- Job: takes a servo motor's torque into the first planetary stage of a robot's reducer.
- Datum: the shaft's shoulder, 22 mm across; forwards is positive.
- Shaft: stub of 16.03 mm, 26 mm long, with a root radius of 1 mm; soft steel.
- A 5 × 20 spring pin crosses the axis at 15.5 mm. The shaft's hole is drilled and reamed through this part after fitting.
- Planets: two or three, module 0.9, 20°. This part needs 12 teeth with shift +0.3, full over 15 mm from the tip, which lies at 73 mm.
- Room: 25 mm diameter.
- Load: 7.1 N m peak, both ways, up to 4,500 rpm, in grease.
- 5,000 a year.

With two planets, each mesh carries 7,100 / 5.4 / 2 = 657 N on small teeth. That calls for hard flanks on a tough core: 16MnCr5, turned, hobbed and case-hardened at the teeth only. The sleeve stays soft, so a reamer can go through it and the shaft together.

The full teeth are 16.5 mm long. Behind them the gaps fade out on the arc of a 25 mm hob, ending at 23 mm from the tip, so the root has no abrupt step. The core there is 9.1 mm across and sees 48 MPa of torsion at peak. A cone then widens the part to 20.5 mm, leaving a 2.25 mm wall round the socket.

The socket is ground for the press fit. It is 29 mm deep, 3 mm more than the stub, and its 1.2 mm mouth chamfer clears the root radius, so the rear face seats on the shoulder.

The model, in CadQuery:

```python
"""Pinion. Its origin is the tip, and Z points back to the shaft's shoulder, at 73.

TIP_AT, SLEEVE_END, SLEEVE_STEP, CONE_FROM, CONE_TO and PIN_AT run the same way,
but count from the motor's mounting face, 22 behind the shoulder.
"""

from math import acos, cos, degrees, pi, radians, sin, tan
import cadquery as cq

LEAD_IN = 0.5
TIP_AT, SLEEVE_END, SLEEVE_STEP, CONE_FROM, CONE_TO = -95, -22, -34.5, -68.5, -64.5
SLEEVE_D, SLEEVE_BACK_D = 20.5, 21.5
MODULE, TEETH, SHIFT, TEETH_L, HOB_D = 0.9, 12, 0.3, 16.5, 25  # beyond TEETH_L the gaps fade into the shank on the hob's arc
PINION_D = 12.8  # the tips are shortened by a fifth of the module
CENTRE_D, CENTRE_L = 4, 8
PIN_D = 5
PIN_AT = -37.5
STUB_D = 16
SOCKET_L = 29
SOCKET_MOUTH = 1.2


def polar(r, angle):
    return r * cos(radians(angle)), r * sin(radians(angle))


def half_section(points):
    """Points (radius, z) of a section that is revolved about Z."""
    return cq.Workplane("XZ").polyline(points).close()


def bore(d, depth, sink):
    """A hole that goes from the origin toward -Z, its mouth chamfered by sink."""
    mouth = [(d / 2 + sink, 0), (d / 2, -sink)]
    return half_section([(0, 0), *mouth, (d / 2, -depth), (0, -depth)]).revolve(360, (0, 0, 0), (0, 1, 0))


def tooth_gap(module, teeth, shift=0, play=0):
    """One gap of a 20 degree involute wheel, on +X: its right flank from the root outward, as points."""
    pitch_r, angle = module * teeth / 2, radians(20)
    base_r, tip_r = pitch_r * cos(angle), pitch_r + module * (1.1 + shift)
    root_r = pitch_r - module * (1.25 - shift)
    half = (pi / 2 - 2 * shift * tan(angle) - play / module) / teeth - (tan(angle) - angle)
    start_r = max(base_r, root_r + 0.3 * module)
    radii = [start_r + (tip_r - start_r) * k / 5 for k in range(6)]
    flank = [polar(r, degrees(half + tan(acos(base_r / r)) - acos(base_r / r))) for r in radii]
    return [polar(root_r, degrees(half) * 0.7), *flank]


def gap_section(flank, z=0):
    """The gap between a flank and its mirror image."""
    other = [(x, -y) for x, y in flank]
    return (
        cq.Workplane("XY", origin=(0, 0, z))
        .moveTo(*flank[1])
        .lineTo(*flank[0])
        .lineTo(*other[0])
        .lineTo(*other[1])
        .spline(other[2:], includeCurrent=True)
        .lineTo(1.1 * flank[-1][0], 0)
        .lineTo(*flank[-1])
        .spline(flank[-2:0:-1], includeCurrent=True)
        .close()
    )


def nose(d, z, way=1, size=LEAD_IN):
    """The lead-in of a shaft that begins at z and goes toward the rear (way 1) or the front (-1)."""
    return [(d / 2 - size, z), (d / 2, z + way * size)]


PINION_L = SLEEVE_END - TIP_AT
SLEEVE_OUTSIDE = [
    (PINION_D / 2, CONE_FROM - TIP_AT),
    (SLEEVE_D / 2, CONE_TO - TIP_AT),
    (SLEEVE_D / 2, SLEEVE_STEP - TIP_AT),
    (SLEEVE_BACK_D / 2, SLEEVE_STEP - TIP_AT + 0.5),
    *nose(SLEEVE_BACK_D, PINION_L, -1)[::-1],
]

flank = tooth_gap(MODULE, TEETH, SHIFT)
pin_hole = (
    cq.Workplane("YZ", origin=(-SLEEVE_D, 0, PIN_AT - TIP_AT))
    .circle(PIN_D / 2)
    .extrude(2 * SLEEVE_D)
)
pinion = (
    half_section([(0, 0), *nose(PINION_D, 0), *SLEEVE_OUTSIDE, (0, PINION_L)])
    .revolve(360, (0, 0, 0), (0, 1, 0))
    .cut(bore(STUB_D, SOCKET_L, SOCKET_MOUTH).translate((0, 0, PINION_L)))
    .cut(bore(CENTRE_D, CENTRE_L, LEAD_IN).rotate((0, 0, 0), (1, 0, 0), 180))
    .cut(pin_hole)
)

hob_x = flank[0][0] + HOB_D / 2
gap = (
    gap_section(flank)
    .extrude(TEETH_L)
    .union(gap_section(flank, TEETH_L).revolve(36, (hob_x, 0, 0), (hob_x, 1, 0)))
)
for k in range(TEETH):
    pinion = pinion.cut(gap.rotate((0, 0, 0), (0, 0, 1), k * 360 / TEETH))

result = pinion
```
